Two of these pins key a turntable to its bearing race, 237.5 mm from the axis, in case the hold-down screws slip. The table is live with welding current and the race is earthed, so the pin mustn't conduct. Each sits in a 12 mm hole through the 22 mm table, across a 2 mm insulating layer, and on into a blind hole 20 mm deep in the race; both are reamed together after the table is bolted down. The worst case is the brake slamming on: 2,900 Nm, shared by two pins. Nothing may stand above the table's face. 300 a year.

If the screws gave no friction at all, each pin would carry 2,900 / 0.2375 / 2 = 6.1 kN across the joint. On a 12 mm pin that is 54 MPa of shear. Phenolic laminate rod should stand about 80, which samples have to prove, and it insulates without a sleeve.

The pin is turned and parted from rod at 12.06 mm diameter. The 0.06 mm of interference takes up all play, so the table can't rock on it when the axis reverses. A 1 mm chamfer at the lower end starts it in the hole.

It is 34 mm long: 18 in the race, 2 through the insulating layer and 14 in the table. That leaves 2 mm below it in the blind hole, and its top 8 mm under the table's face, out of reach of fixtures.

CAD program (FreeCAD, mm):

```python
"""Insulating dowel. Driven in from above once the table is bolted down and its two holes are reamed on into the race."""

import FreeCAD as App
import Part
from FreeCAD import Vector

LEAD_IN = 1
OUTER_DOWEL = 12
PEG_L = 34
PEG_GRIP = 0.06

PEG_R = (OUTER_DOWEL + PEG_GRIP) / 2

turned = Part.makeCylinder(PEG_R, PEG_L, Vector(0, 0, 0))
bottom_edges = [e for e in turned.Edges if abs(e.CenterOfMass.z) < 1e-4]

result = turned.makeChamfer(LEAD_IN, bottom_edges)
Part.show(result)
```
